This body joins housing and lower cover of a turbomolecular pump, collects its exhaust and carries the drive. Heights (mm) are from its lower face, angles anticlockwise from a housing screw.

- Housing: bore 158, foot at height 45. Water-cooled cover: spigot 157.88, 4.5 high, O-ring 158 x 3. Each has six M8 screws on a 184 circle.
- Blade stack: seat at 53, diameter 148 to 154. Gas leaves between diameters 116 and 146.
- From below: steel motor stator, diameter 60, heights 31 to 45; magnet core, 95.94, heights 9 to 21; bearing plate, 118, top at 5, its spigot 95.97 up to 8.5, four M4 on 108, the first at 45°.
- Foreline stub: M28 x 1.5, 270°, height 21, O-ring 28 x 2.
- Two 29 mm sockets: 90° and 108°, height 21, M3 screws on a 23 mm square, O-rings 19 x 2. Their wires go down into the cover through grommets, 17.8 in diameter and 8.7 long. The leads of motor and core come out between heights 21 and 31 and leave through the 90° socket's bore.
- Earth lead: M4, 74°, height 21.
- 100 W of heat, 0.1 mbar inside, 80 °C bake.
- 400 a year.

One body has to align motor, magnets and blades, and pass their heat to the cover. I turn it from 6061 aluminium, which conducts well, then mill and tap the ports.

The bores narrow upward, 158, 96, 90, 59.91 and 57 mm, so core and motor enter from below and stop on shoulders. The motor's bore is 0.09 mm tight. At the 80 °C bake aluminium outgrows steel by 60 × 11e-6 × 60 = 0.04 mm, so it still grips.

Under the last blades a channel 24 mm wide and 14 mm deep gathers the gas. A 20 mm drop leads it to the 22 mm foreline bore.

Six M8 threads run right through and serve housing and cover screws alike. The cover's 3 mm O-ring lies in a 2.3 mm recess, a squeeze of 23%. Each socket has a milled flat, a 17 mm bore and a 14 mm hole down for its wires. The bore at 90° runs on into the 90 mm room between core and motor, to let their leads out.

The model, in build123d:

```python
"""Base."""

from collections import namedtuple
from build123d import *

PLAY, WIDE_PLAY = 0.06, 0.12  # off the diameter of close and loose spigots
MOTOR_FIT = 0.09
EDGE = 0.5
BASE_D, BASE_Z, BASE_H = 202, 45, 45
THROAT_D = 148
BOLT_CIRCLE, BOLTS = 184, 6
STACK_D, SPIGOT_H, BASE_RECESS = 158, 6, 5
CASE_GLAND_D = 166.5
CASE_GLAND = 2.3
PORT_GLAND_W = 2.75
PORT_GLAND = 1.5
CHANNEL_D, CHANNEL_W, CHANNEL_FLOOR = 122, 24, 37  # exhaust channel
FRONT, REAR, COAX_ANGLE, EARTH_ANGLE = 270, 90, 108, 74
PORT_H = 21
FORE_SEAT_R = 97.5
FORE_SEAT_D = 40
FORE_BORE = 22
FORE_THREAD = 28
FORE_HOLE_L = 17
FORE_RUN_OUT = 4
FORE_BORE_L = 47
FLAT_R, FLAT_W, FLAT_H = 99.5, 36, 30
SOCKET_HOLES = 23
SOCKET_SEAL_D = 19
SOCKET_BORE = 17
SOCKETS = ((REAR, 36), (COAX_ANGLE, 62))  # direction, and the radius where the bore behind it ends
WIRE_HOLE_R, WIRE_HOLE_D, GROMMET_D, GROMMET_L = 66, 14, 18, 9  # from each bore down into the cover
SPOT_R = 100
EARTH_SPOT_D = 9
SMALL_TAP_L = 9
Stage = namedtuple("Stage", "angle height blade root_d blades vanes nose bore hub_d")
INLET = Stage(40, 9, 0.7, 88, 32, 26, 2.1, 46, 62)  # blades without twist
MIDDLE = Stage(30, 5, 0.8, 100, 35, 30, 1.8, 30, 42)
EXHAUST = Stage(20, 3, 0.8, 116, 33, 32, 1.5, 30, 42)
STAGES = [INLET] * 2 + [MIDDLE] * 3 + [EXHAUST] * 4
ROTOR_Z = 205
GAP = 1
STATOR_D = 154
MOTOR_D = 60
MOTOR_STACK = 14
MOTOR_Z = 76
MOTOR_SHOULDER_D = 57
CORE_D = 96
CORE_H = 12
CORE_Z = 54
LEAD_ROOM_D = 90
PLATE_CIRCLE = 108
PITCH = {stage: 2 * (stage.height + GAP) for stage in STAGES}
*ROW_Z, SHAFT_END_Z = [ROTOR_Z - sum(PITCH[stage] for stage in STAGES[:i]) for i in range(len(STAGES) + 1)]
UP = (Align.CENTER, Align.CENTER, Align.MIN)


def section(*corners):
    """Half section of a round piece from corners (diameter, height); a third number is a chamfer."""
    with BuildSketch(Plane.XZ) as sketch:
        Polygon(*[(d / 2, z) for d, z, *_ in corners], align=None)
        for d, z, size in (corner for corner in corners if len(corner) == 3):
            chamfer(sketch.vertices().sort_by_distance((d / 2, z, 0))[0], size)
    return sketch.sketch


def band(outside, bore, low, high):
    """Half section of a plain ring."""
    return section((bore, low), (outside, low), (outside, high), (bore, high))


def radial(angle, r, z):
    """A place on the side of the pump, its z axis pointing outward."""
    return Rot(0, 0, angle) * Plane.YZ.offset(r).location * Pos(0, z)


def square(circle):
    """Four screws on a circle, between the axes."""
    return PolarLocations(circle / 2, 4, 45)


seat, top = SHAFT_END_Z + GAP - BASE_Z, BASE_H + SPIGOT_H
motor, core = MOTOR_Z - BASE_Z, CORE_Z + CORE_H - BASE_Z
with BuildPart() as base:
    revolve(section(
        (CASE_GLAND_D, 0), (BASE_D, 0, EDGE), (BASE_D, BASE_H, EDGE), (STACK_D - PLAY, BASE_H), (STACK_D - PLAY, top, EDGE),
        (STATOR_D - WIDE_PLAY, top), (STATOR_D - WIDE_PLAY, seat, EDGE), (THROAT_D, seat), (THROAT_D, top), (MOTOR_SHOULDER_D, top),
        (MOTOR_SHOULDER_D, motor + MOTOR_STACK), (MOTOR_D - MOTOR_FIT, motor + MOTOR_STACK), (MOTOR_D - MOTOR_FIT, motor, EDGE),
        (LEAD_ROOM_D, motor), (LEAD_ROOM_D, core), (CORE_D, core), (CORE_D, BASE_RECESS, EDGE),
        (STACK_D, BASE_RECESS), (STACK_D, CASE_GLAND, EDGE), (CASE_GLAND_D, CASE_GLAND)))
    revolve(band(CHANNEL_D + CHANNEL_W, CHANNEL_D - CHANNEL_W, CHANNEL_FLOOR, top), mode=Mode.SUBTRACT)
    with Locations((0, -CHANNEL_D / 2, PORT_H)):  # drop from the channel to the foreline
        Cylinder(FORE_BORE / 2 - 1, BASE_H, align=UP, mode=Mode.SUBTRACT)
    with Locations(radial(FRONT, FORE_SEAT_R, PORT_H)):
        Cylinder(FORE_SEAT_D / 2, BASE_H, align=UP, mode=Mode.SUBTRACT)
        Hole(FORE_THREAD / 2 + PORT_GLAND_W, PORT_GLAND)
        Hole(FORE_THREAD / 2 + EDGE / 2, FORE_RUN_OUT)
        Hole(FORE_THREAD / 2, FORE_HOLE_L)
        Hole(FORE_BORE / 2, FORE_BORE_L)
    for angle, end in SOCKETS:
        flat = radial(angle, FLAT_R, PORT_H)
        with Locations(flat):
            Box(FLAT_W, FLAT_H, BASE_H, align=UP, mode=Mode.SUBTRACT)
            Hole(SOCKET_BORE / 2, FLAT_R - end)
            with GridLocations(SOCKET_HOLES, SOCKET_HOLES, 2, 2):
                Hole(3 / 2, SMALL_TAP_L)
        with BuildSketch(flat):
            Circle(SOCKET_SEAL_D / 2 + PORT_GLAND_W)
            Circle(SOCKET_SEAL_D / 2, mode=Mode.SUBTRACT)
        extrude(amount=-PORT_GLAND, mode=Mode.SUBTRACT)
        with PolarLocations(WIRE_HOLE_R, 1, angle):
            Hole(WIRE_HOLE_D / 2, PORT_H)
            Hole(GROMMET_D / 2, BASE_RECESS + GROMMET_L)
    with Locations(radial(EARTH_ANGLE, SPOT_R, PORT_H)):  # earth terminal M4
        Cylinder(EARTH_SPOT_D / 2, BASE_H, align=UP, mode=Mode.SUBTRACT)
        Hole(4 / 2, SMALL_TAP_L)
    with PolarLocations(BOLT_CIRCLE / 2, BOLTS):
        Hole(8 / 2)
    with square(PLATE_CIRCLE):
        Hole(4 / 2, BASE_RECESS + SMALL_TAP_L)

result = base.part
```
